A small robot has no wheels: each motor shaft points down at 45° to the floor, and this part covers the shaft and runs on the floor by the rim of its end. 40,000 are needed a year.

- Datum: the motor's end face, measured outward along the shaft.
- The shaft is 1.5 mm in diameter and ends at 8.5 mm. A fixed bearing round it ends at 1 mm and must not be touched.
- The rim meets the floor at 11 mm.
- The motor gives 0.2 N mm at 6,000 rpm and 0.6 N mm stalled.
- The robot must reach 0.5 m/s, and each side must push with at least 0.1 N.
- The floor presses on the rim with 0.21 N running, and with up to 8 N for a moment when a battery is pressed in.
- Smooth indoor floors with household dust.
- Fitted and replaced by hand, without glue.

Speed and push bracket the diameter. 0.5 m/s at 100 turns a second needs at least 1.6 mm; 0.1 N from 0.2 N mm allows at most 4 mm. At 3 mm it runs 0.94 m/s before slip and pushes with 0.13 N.

Natural rubber grips both floor and shaft. The shape is a plain tube, so it is cut from extruded sleeving and needs no mould. The bore is 1.1 mm, 0.4 under the shaft, which is twice the sleeving's tolerance, so every piece grips. Stalled, the joint carries 0.6/0.75 = 0.8 N over about 30 mm² of shaft, only 0.03 MPa.

The length is 9 mm, from 2 to 11 mm. That leaves 1 mm to the bearing and 6.5 mm on the shaft. The last 2.5 mm stands past the shaft's end, so the rim can wear back before the shaft comes near the floor. Whether this free end springs back after 8 N is to be tested.

The part in CadQuery (millimetres):

```python
"""Tyre. Rubber sleeve on the shaft; the rim of its end runs on the floor.

z = 0 is the end toward the motor, 2 mm out from the motor's end face; the rim that runs on the floor is at z = 9.
"""

import cadquery as cq

TYRE_D = 3
TYRE_L = 9
TYRE_BORE = 1.1  # 0.4 under the shaft, twice the tolerance of the sleeving

tyre = (
    cq.Workplane("XY")
    .circle(TYRE_D / 2)
    .circle(TYRE_BORE / 2)
    .extrude(TYRE_L)
)

result = tyre
```
